This beam stays latched in the cubicle while a screw drives a 125 kg circuit breaker truck 200 mm away from it. Datum: the screw's axis, and the truck's front wall at the start.

- Screw boss, 25 mm, welded in on the axis.
- Two latch tongues, 20 x 5 mm, leave the ends 16 mm ahead of the wall; 670 mm over the tips, 15 mm stroke inward.
- Their handles have 10 mm legs, 150 and 250 mm out on each side, reaching forward.
- Two guide bars, 100 mm out, welded to a face 26 mm ahead of the wall.
- A tongue lock's legs, 3 x 14 mm, slide forward through the beam 81.5 mm out.
- Two ribs, 6 mm thick and 22 mm deep, welded on in front, above and below the boss.

The housing lies 21 mm above the axis. A forced crank thrusts 9.1 kN at the boss, returned through one guide bar. 1,500 a year, dusty rooms.

A forced crank bends this beam rather than pulling it. The 9.1 kN goes in at the boss and comes back 100 mm beside it, so the tongues hold a couple: 9.1 kN × 100 / 644 = 1.4 kN each, or 0.46 kN m at the middle.

I fold a tray from 3 mm S355, 644 mm long, 40 mm high and 28 mm deep, open toward the truck. Alone it would see over 400 MPa, above its yield of 355. With the two ribs welded to its front it sees about 155 MPa. The flat there is only 28 mm high, so each rib stands 4.5 mm out over a bend, and its outer weld has to fill a gap of up to 2 mm.

The height of 40 mm leaves 1 mm under the housing. The folded ends carry windows of 20.4 x 5.4 mm that guide the tongues; drawn in, the tips disappear inside the beam.

Four slots, 25 mm long, let the handles' legs move 15 mm, and their ends stop the tongues. Two smaller slots guide the lock's legs. The beam is zinc plated after welding.

CAD program (OpenSCAD, mm):

```openscad
// Crossbeam. y runs forward and z up; the screw's axis lies at x = 0, z = 26,
// and the truck's front wall at y = 285.

$fn = 96;

SIDES = [1, -1];
PAN_T = 3;
CORNER_GAP = 0.5;
BEAM_X = 322;
BEAM_Y = [286, 314];
BEAM_H = 40;
RACK_Z = 26;
SCREW_BOSS_D = 25;
SLIDE_PLAY = 0.4;
TWIN_PLAY = 0.8;  // in each of two slots that guide one welded or folded piece
TONGUE_Y = 301;
TONGUE_H = 20;
TONGUE_T = 5;
TONGUE_TRAVEL = 15;
TONGUE_TAIL_X = 84;
CATCH_PLAY = 0.5;
STIRRUP_TAB = [14, 16];
STIRRUP_X = TONGUE_TAIL_X - 2 * CATCH_PLAY;
HANDLE_X = [150, 250];
HANDLE_D = 10;

rear = BEAM_Y[0];
face = BEAM_Y[1];
low = RACK_Z - BEAM_H / 2;
high = RACK_Z + BEAM_H / 2;
bend = 2 * PAN_T;
eps = 0.01;

function about(middle, width) = [middle - width / 2, middle + width / 2];

module block(xs, ys, zs) {
    translate([xs[0], ys[0], zs[0]])
        cube([xs[1] - xs[0], ys[1] - ys[0], zs[1] - zs[0]]);
}

// A rectangle centred across x, with its two corners at the high y rounded.
module rounded(width, ys, radius) {
    hull() {
        translate([-width / 2, ys[0]])
            square([width, ys[1] - radius - ys[0]]);
        for (s = SIDES)
            translate([s * (width / 2 - radius), ys[1] - radius])
                circle(radius);
    }
}

// The section of a sheet bent into a channel that is open to the rear;
// the inside radius is one thickness.
module folded(width) {
    difference() {
        rounded(width, [rear, face], bend);
        rounded(width - 2 * PAN_T, [rear - eps, face - PAN_T], PAN_T);
    }
}

module slot(length, width) {
    hull()
        for (s = SIDES)
            translate([s * (length - width) / 2, 0])
                circle(d = width);
}

module sheet() {
    translate([0, 0, RACK_Z])
        rotate([0, 90, 0])
            linear_extrude(2 * (BEAM_X - bend), center = true)
                folded(BEAM_H);
    translate([0, 0, RACK_Z])
        linear_extrude(BEAM_H - 2 * bend, center = true)
            folded(2 * BEAM_X);
    for (zs = [[low, low + PAN_T], [high - PAN_T, high]])
        block(about(0, 2 * (BEAM_X - PAN_T - CORNER_GAP)), [rear, face - bend], zs);
    for (xs = [[BEAM_X - PAN_T, BEAM_X], [-BEAM_X, PAN_T - BEAM_X]])
        block(xs, [rear, face - bend], [low, high]);
}

// The openings in the front, drawn in (x, z).
module front_openings() {
    for (s = SIDES, x = HANDLE_X)
        translate([s * (x - TONGUE_TRAVEL / 2), RACK_Z])
            slot(TONGUE_TRAVEL + HANDLE_D, HANDLE_D + SLIDE_PLAY);
    translate([0, RACK_Z])
        circle(d = SCREW_BOSS_D);
    for (s = SIDES)
        translate([s * (STIRRUP_X - PAN_T / 2), RACK_Z])
            square([PAN_T + TWIN_PLAY, STIRRUP_TAB[0] + SLIDE_PLAY], center = true);
}

difference() {
    sheet();
    block([-BEAM_X - eps, BEAM_X + eps],
          about(TONGUE_Y, TONGUE_T + SLIDE_PLAY),
          about(RACK_Z, TONGUE_H + SLIDE_PLAY));
    translate([0, face + eps, 0])
        rotate([90, 0, 0])
            linear_extrude(PAN_T + 2 * eps)
                front_openings();
}
```
